A 6 mm plastic tube (5.9 to 6.1 mm) is pushed by hand into an air outlet, and this ring has to seal it. The ring must also seal against its own housing.

Measure from the floor of the housing bore, outward. The bore is 9.2 mm across. At 2.0 mm above the floor, the flat end of a hard plastic ring closes it, from 6.25 to 9.0 mm diameter. The tube arrives through that ring, passes the seal and goes on through the floor.

Air presses from the floor side, normally up to 0.6 MPa and 0.9 MPa in the proof test. Tubes are changed now and then, so the seal must not catch or turn over when one goes in. The air is dry and free of oil, -10 to 50 °C. The yearly number is 20,000.

Two jobs lead to two zones in one nitrile moulding: a heel for the housing and a lip for the tube.

The heel is a ring 9.3 mm across with a 0.8 mm wall, slightly larger than its bore. It is 2.4 mm high in 2.0 mm of room, so the plastic ring squeezes it by 17% and it seals at the floor and the wall whether or not a tube is in.

The lip closes to 5.5 mm, which is 0.4 mm less than the thinnest tube. It is 0.8 mm thick at the root and 0.3 mm at the edge, so it stretches easily. Its outer face slopes toward the floor and leads the tube in. Its inner face is flat and faces the air, which presses the lip onto the tube harder as the pressure rises. It is compression moulded.

The part in build123d (millimetres):

```python
"""Tube seal."""

from build123d import *

LIP_SEAT_D, LIP_ROOM, LIP_BORE, LIP_Z = 9.2, 2, 5.5, 1.2


def turned(*points):
    """The solid of an outline of (radius, z) points about the z axis."""
    with BuildPart() as solid:
        with BuildSketch(Plane.XZ):
            Polygon(*points, align=None)
        revolve(axis=Axis.Z)
    return solid.part


outer, lip, top = LIP_SEAT_D / 2 + 0.05, LIP_BORE / 2, LIP_ROOM + 0.4
heel = outer - 0.8

result = turned((heel, 0), (outer, 0), (outer, top), (heel, top), (heel, LIP_ROOM), (lip, LIP_Z + 0.3), (lip, LIP_Z), (heel, LIP_Z))
```
